The cook lifts a slow cooker's glass lid by this part, often with steam underneath.

Datum: the centre of the glass's top face.
- The glass is 4 mm thick with an 11 mm hole. Its top is flat to 14 mm radius and then domes gently, 0.4 mm down at 30 mm radius.
- Soft gaskets, 9 mm in the bore, lie above and below the glass. Each should be squeezed to 1.6 mm, however hard the screw is driven.
- One thread-cutting screw, 4 × 10 mm, comes from below through a washer 1.5 mm thick.
- The lid weighs about 0.4 kg and must not wobble on its handle.
- Fingers must fit under the grip, which should stay below 60 °C.
- The top may stand at most 60 mm above the datum.
- 500,000 a year.

Steam below and fingers above call for a heat-proof insulator: phenolic (bakelite), moulded in one piece.

A boss 9 mm across goes down through the glass, with 1 mm of room all round. It is 7.2 mm long: the glass plus twice 1.6 mm. The washer stops against its end, so the boss and not the driver sets the squeeze on the gaskets. The screw cuts 8.5 mm into a 3.4 mm pilot hole that is 9.4 mm deep.

One screw alone would let the handle rock. The foot is therefore a dished disc 64 mm across, whose rim stands on the dome.

The grip is an arch, 12 mm wide and 7.5 mm thick, with about 19 mm of finger room over the foot. The mould parts through the arch, and a slide forms the underside, the boss and the hole.

The part in FreeCAD (millimetres):

```python
"""Lid handle. Its origin is the centre of the foot's flat underside, 1.6 mm above the datum; z points up."""

from math import pi, radians, sqrt, tan
import FreeCAD as App
import Part
from FreeCAD import Vector

GLASS_T = 4
GLASS_FLAT = 14
GASKET_SET = 1.6
GRIP_FOOT_R, GRIP_EDGE, GRIP_CROWN, GRIP_DISH = 32, 1.6, 3.7, 2  # the foot's rim stands on the dome
ARCH_HALF, ARCH_RISE, ARCH_T, ARCH_W = 24, 26.5, 7.5, 12
GRIP_BOSS_D, GRIP_BOSS_H = 9, GLASS_T + 2 * GASKET_SET
GRIP_PILOT_D = 3.4
GRIP_PILOT_DEPTH = 9.4
DRAFT = 1

edge_z, boss_r = GRIP_EDGE - GRIP_DISH, GRIP_BOSS_D / 2

# the crown is a sphere centred on the axis
crown_h = GRIP_CROWN - edge_z
crown_r = (GRIP_FOOT_R**2 + crown_h**2) / (2 * crown_h)
mid_x = GRIP_FOOT_R / 2
mid_z = GRIP_CROWN - crown_r + sqrt(crown_r**2 - mid_x**2)

crown = Part.Arc(
    Vector(0, 0, GRIP_CROWN),
    Vector(mid_x, 0, mid_z),
    Vector(GRIP_FOOT_R, 0, edge_z),
).toShape()
underside = Part.makePolygon([
    Vector(GRIP_FOOT_R, 0, edge_z),
    Vector(GRIP_FOOT_R, 0, -GRIP_DISH),
    Vector(GRIP_FOOT_R - 2, 0, -GRIP_DISH),
    Vector(GLASS_FLAT, 0, 0),
    Vector(boss_r, 0, 0),
    Vector(boss_r - GRIP_BOSS_H * tan(radians(DRAFT)), 0, -GRIP_BOSS_H),
    Vector(0, 0, -GRIP_BOSS_H),
    Vector(0, 0, GRIP_CROWN),
])
foot = Part.Face(Part.Wire([crown] + underside.Edges)).revolve(Vector(0, 0, 0), Vector(0, 0, 1), 360)

path = Part.Ellipse(Vector(0, 0, ARCH_RISE), Vector(-ARCH_HALF, 0, 0), Vector(0, 0, 0))
section = Part.Ellipse(
    Vector(ARCH_HALF, ARCH_W / 2, 0),
    Vector(ARCH_HALF - ARCH_T / 2, 0, 0),
    Vector(ARCH_HALF, 0, 0),
)
arch = Part.Wire(path.toShape(-pi / 2, pi / 2)).makePipeShell([Part.Wire(section.toShape())], True, False)

# round the joints where the arch meets the crown
handle = foot.fuse(arch)
joints = [
    e for e in handle.Edges
    if e.CenterOfMass.z > 0 and abs(abs(e.CenterOfMass.x) - ARCH_HALF) < ARCH_T / 2
]
handle = handle.makeFillet(1.5, joints)

pilot = Part.makeCylinder(GRIP_PILOT_D / 2, GRIP_PILOT_DEPTH, Vector(0, 0, -GRIP_BOSS_H))

result = handle.cut(pilot)
Part.show(result)
```
